Beach crews pull a drone's battery plug many times a day. The fixed half of the connector needs a firm seat on the battery tray. Datum: the tray's top face, under the middle of the connector.

- Connector: 19 mm long, 10 wide and 22 high, its middle 21 mm above the tray. The plug goes in and out at the front. Two thick leads leave the back.
- Allow 60 N of straight pull forward.
- Tray: 2 mm thick. Two 2.2 mm thread-forming screws, 9.5 mm long, come up through it, 5 mm before and behind the datum.
- A battery bay's wall stands 6.9 mm to one side. The other side is free for 14 mm.
- Salt spray and sand.
- 100 a year.

The pull acts 21 mm above the tray, so it tries to tip the connector forward. A block 10 mm high lifts the connector to its place and gives the two screws 7.5 mm of plastic. Over the back end stands a hoop that the connector is glued into.

The hoop is 8 mm deep at its foot and 3 mm at the top, because bending is greatest at the foot. With the glue on the block ignored, 60 N × 11 mm on two legs of 1.2 x 8 mm gives about 26 MPa, roughly half of what PA12 bears.

The pocket is 10.4 mm wide and 22.3 high, which leaves room for glue. The hoop is open front and back for plug and leads. At 12.8 mm overall width, the holder clears the bay's wall by 0.5 mm. A hoop on a block is awkward to machine, and 100 a year would not pay for a mould, so it is printed in nylon powder.

The part in CadQuery (millimetres):

```python
"""Plug holder."""

import cadquery as cq

PLATE = 2
PILOT = 1.8  # for 2.2 thread-forming screws
HUB_TOP = 25
SPACER_H = 8
TIER_H = 40
CARRIER_Z = -HUB_TOP - SPACER_H - PLATE
TRAY_Z = CARRIER_Z - TIER_H - PLATE
TIER_FLOOR = TRAY_Z + PLATE
XT90 = (19, 10, 22)
XT90_Z = -54
HOLDER_SCREW = 5
SIDES = (1, -1)

HOLDER_H = XT90_Z - XT90[2] / 2 - TIER_FLOOR
HOOP_FOOT, HOOP_TOP = 8, 3  # the hoop round the socket takes the pull of unplugging


def make_plug_holder():
    l, w, h = XT90
    base = cq.Workplane("XY").box(l, w + 2.8, HOLDER_H, centered=(True, True, False))
    hoop = (
        cq.Workplane("XZ")
        .polyline([
            (-l / 2, HOLDER_H),
            (HOOP_FOOT - l / 2, HOLDER_H),
            (HOOP_TOP - l / 2, HOLDER_H + h + 1.5),
            (-l / 2, HOLDER_H + h + 1.5),
        ])
        .close()
        .extrude(w / 2 + 1.4, both=True)
    )
    socket = (
        cq.Workplane("XY", origin=(0, 0, HOLDER_H))
        .box(2 * l, w + 0.4, h + 0.3, centered=(True, True, False))
    )
    screws = (
        cq.Workplane("XY")
        .pushPoints([(s * HOLDER_SCREW, 0) for s in SIDES])
        .circle(PILOT / 2)
        .extrude(HOLDER_H)
    )
    return base.union(hoop).cut(socket).cut(screws)


result = make_plug_holder()
```
